Closing the rear of a servo motor's 60 mm square frame (55 H7 bore), and leaving open its four corner channels, whose walls lie 20 mm from the axis and which take the heads of the M5 mounting screws, this part carries 55 N from a rear bearing whose steel liner, 30.07 mm outside and 9 mm long, spans from 7.5 mm in front of the frame's end face to 1.5 mm behind it, where a wave washer needs a floor. Four M3 screws with heads 5.6 mm wide and 2.4 mm high pull it on at (±26, ±16), and an O-ring of 1 mm cord and 53 mm bore seals it. Its back centres an encoder housing (39.98 mm pilot, M2.5 screws at 9.2 mm radius, 20° and 160°) and a sealed cover with four ribs on a 44 mm circle and M2.5 screws at (±19, ±19), which lies flat over the M3 heads; a 6 mm shaft stub passes through, the motor's wires lie inside, and an M2.5 earth screw at (0, -21) needs bare metal. 50,000 a year.

Nearly every face here locates something, so an A380 die casting gives the shape and the lathe finishes the fits. The liner's seat is held to 0.02 mm from the spigot, and the encoder's register to 0.03.

The plate is 5 mm thick but hollowed to a 3 mm web, which gives the wires room. A boss of 33.6 mm reaches forward round the liner, with 1.8 mm of wall.

On the back one ring does two jobs: its 40 mm bore centres the encoder housing, and its 43.6 mm outside centres the cover. The M3 heads sink 2.5 mm, just below the back face, so the cover can seat over them. The cover's threads are blind, 3.6 mm deep, and keep the inside sealed.

A bridge 7 mm wide joins boss and spigot and carries the earth screw. It is masked when the outside is painted, as is the seat face, so the frame is earthed too.

CAD program (CadQuery, mm):

```python
"""Rear bracket."""

import cadquery as cq
from math import cos, radians, sin, tan

SIDE = 60
CHANNEL = 20  # from the axis to the walls of the corner channels, which take the heads of the M5 mounting screws
CHANNEL_R = 4
EDGE = 1.5
BORE = 55
FRAME_AT, FRAME_LENGTH = 11.5, 79
REAR_AT, REAR_THICK = FRAME_AT + FRAME_LENGTH, 5
DRAFT = 1
STOCK = 0.5  # on the machined faces of die castings
BLEND = 0.6  # in their inside corners
LEAD_IN = 0.4
SPIGOT_D, SPIGOT_LONG, SPIGOT_BORE = BORE - 0.02, 3.5, 50.4
O_GROOVE_D, O_GROOVE_FROM, O_GROOVE_WIDE = 53.4, 1, 1.5
TIES = [(sx * 26, sy * 16) for sx in (1, -1) for sy in (1, -1)]
TIE_HOLE = 3.4
TIE_HEAD_D, TIE_SUNK = 6, 2.5
REAR_BEARING, REAR_BEARING_AT = (12, 28, 8, 17.1), REAR_AT - 8  # 6001
LINER_D = 30
LINER_LONG = 9
WAVE_ROOM = 1.5
SEAT_FLOOR = REAR_BEARING_AT + REAR_BEARING[2] + WAVE_ROOM - REAR_AT  # in the rear bracket, from its seat face
REAR_BOSS_D, REAR_WEB, REAR_HOLE = 33.6, 3, 10
EARTH_SCREW = (0, -21)
EARTH_AT = REAR_AT - 1.5
BRIDGE_WIDE = 7
EARTH_DEEP, EARTH_DRILLED = 4.2, 5
M25 = 2.5
REGISTER_D, REGISTER_HIGH = 43.6, 2.6
HOUSING_D = 40
HOUSING_SCREW_R, HOUSING_SCREW_ANGLES = 9.2, (20, 160)
COVER_SCREWS = [(sx * 19, sy * 19) for sx in (1, -1) for sy in (1, -1)]
COVER_SCREW_DEEP, COVER_SCREW_DRILLED = 3.6, 4.3


def polar(r, angle):
    return r * cos(radians(angle)), r * sin(radians(angle))


def outline(*corners):
    """A closed outline from its corners (x, y); a third number rounds that corner."""
    points = [corner[:2] for corner in corners]
    sketch = cq.Sketch().polygon([*points, points[0]])
    for x, y, r in (corner for corner in corners if len(corner) == 3):
        sketch = sketch.vertices(cq.selectors.NearestToPointSelector((x, y, 0))).fillet(r).reset()
    return sketch


def revolved(*points):
    """A half section revolved about Z, from its corners (radius, z); a third number rounds that corner."""
    return cq.Workplane("XZ").placeSketch(outline(*points)).revolve(360, (0, 0, 0), (0, 1, 0))


def both_sides(half):
    """An outline that is symmetric about Y, from the corners (x, y, radius) of its right half."""
    return outline(*half, *[(-x, y, r) for x, y, r in reversed(half)])


def drilling(place, z, d, deep, way=1):
    """What a drill with a point of 118 degrees takes from the face at z, along +Z or -Z."""
    point = d / 2 / tan(radians(59))
    hole = revolved((0, z), (d / 2, z), (d / 2, z + way * deep), (0, z + way * (deep + point)))
    return hole.translate((*place, 0))


def body_section():
    """The square body with its four corner channels."""
    side = SIDE / 2
    return both_sides([(CHANNEL, -side, EDGE), (CHANNEL, -CHANNEL, CHANNEL_R), (side, -CHANNEL, EDGE),
                       (side, CHANNEL, EDGE), (CHANNEL, CHANNEL, CHANNEL_R), (CHANNEL, side, EDGE)])


def spigot_cut(z, way):
    """What the lathe takes round a spigot that stands on the seat face at z: face, diameter, O-ring groove, lead-in and end."""
    r, groove, far = SPIGOT_D / 2, O_GROOVE_D / 2, SIDE
    steps = [(far, 0), (r, 0), (r, O_GROOVE_FROM), (groove, O_GROOVE_FROM), (groove, O_GROOVE_FROM + O_GROOVE_WIDE), (r, O_GROOVE_FROM + O_GROOVE_WIDE),
             (r, SPIGOT_LONG - LEAD_IN), (r - LEAD_IN, SPIGOT_LONG), (far, SPIGOT_LONG)]
    return revolved(*[(x, z + way * h) for x, h in steps])


HOUSING_SCREWS = [polar(HOUSING_SCREW_R, a) for a in HOUSING_SCREW_ANGLES]


def rear_casting():
    """The rear bracket as it leaves the die, which parts at the seat face."""
    boss_end, web = SEAT_FLOOR - LINER_LONG, REAR_THICK - REAR_WEB
    part = cq.Workplane("XY", origin=(0, 0, -STOCK)).placeSketch(body_section()).extrude(REAR_THICK + 2 * STOCK, taper=DRAFT)
    rim, spigot, boss = SPIGOT_BORE / 2, BORE / 2 + STOCK, REAR_BOSS_D / 2
    part = part.union(revolved((0, 0), (0, -SPIGOT_LONG), (spigot, -SPIGOT_LONG), (spigot + 0.15, -STOCK, BLEND), (spigot + 1, -STOCK), (spigot + 1, 0)))
    part = part.cut(revolved((0, -SPIGOT_LONG), (rim, -SPIGOT_LONG), (rim - 0.3, web, 1.5), (0, web)))
    part = part.union(revolved((0, boss_end), (boss, boss_end), (boss + 0.35, web, 1.5), (boss + 2.5, web), (boss + 2.5, web + 1), (0, web + 1)))
    # the bridge for the earth lug, from the boss to the spigot
    half, sunk = BRIDGE_WIDE / 2, web + 0.05
    bridge = both_sides([(half - 0.2, EARTH_AT - REAR_AT, 0.3), (half, sunk, 1), (half + 2, sunk, 0.1), (half + 2, sunk + 1, 0.1)])
    part = part.union(cq.Workplane("XZ", origin=(0, EARTH_SCREW[1], 0)).placeSketch(bridge).extrude((rim - boss) / 2 + 1, both=True))
    seat, hole, back = LINER_D / 2 - 0.3, REAR_HOLE / 2, REAR_THICK + STOCK
    part = part.cut(revolved((0, boss_end), (seat, boss_end), (seat - 0.35, SEAT_FLOOR - STOCK, BLEND), (hole + 0.2, SEAT_FLOOR - STOCK), (hole, back), (0, back)))
    inner, outer, top = HOUSING_D / 2 - STOCK, REGISTER_D / 2 + STOCK, REAR_THICK + REGISTER_HIGH + STOCK
    return part.union(revolved((inner - 1, REAR_THICK), (outer + 1, REAR_THICK), (outer + 1, back), (outer + 0.1, back, BLEND), (outer, top), (inner, top),
                               (inner - 0.1, back, BLEND), (inner - 1, back)))


boss_end, top = SEAT_FLOOR - LINER_LONG, REAR_THICK + REGISTER_HIGH
part = rear_casting().cut(spigot_cut(0, -1))
seat, inner, outer = LINER_D / 2, HOUSING_D / 2, REGISTER_D / 2
part = part.cut(revolved((0, boss_end), (seat + LEAD_IN, boss_end), (seat, boss_end + LEAD_IN), (seat, SEAT_FLOOR), (0, SEAT_FLOOR)))
# back face, with the register that centres the encoder inside and the cover outside
part = part.cut(revolved((0, REAR_THICK), (inner, REAR_THICK), (inner, top - LEAD_IN), (inner + LEAD_IN, top), (outer - LEAD_IN, top), (outer, top - LEAD_IN), (outer, REAR_THICK),
                         (SIDE, REAR_THICK), (SIDE, top + 1), (0, top + 1)))
part = (
    part.copyWorkplane(cq.Workplane("XY", origin=(0, 0, REAR_THICK)))
    .pushPoints(TIES).cboreHole(TIE_HOLE, TIE_HEAD_D, TIE_SUNK)
    .pushPoints(HOUSING_SCREWS).hole(M25)
    .pushPoints(COVER_SCREWS).hole(M25, COVER_SCREW_DEEP)
)
for place in COVER_SCREWS:
    part = part.cut(drilling(place, REAR_THICK, 2.05, COVER_SCREW_DRILLED, -1))
part = part.cut(cq.Workplane("XY", origin=(*EARTH_SCREW, EARTH_AT - REAR_AT)).circle(M25 / 2).extrude(EARTH_DEEP))
part = part.cut(drilling(EARTH_SCREW, EARTH_AT - REAR_AT, 2.05, EARTH_DRILLED))

result = part
```
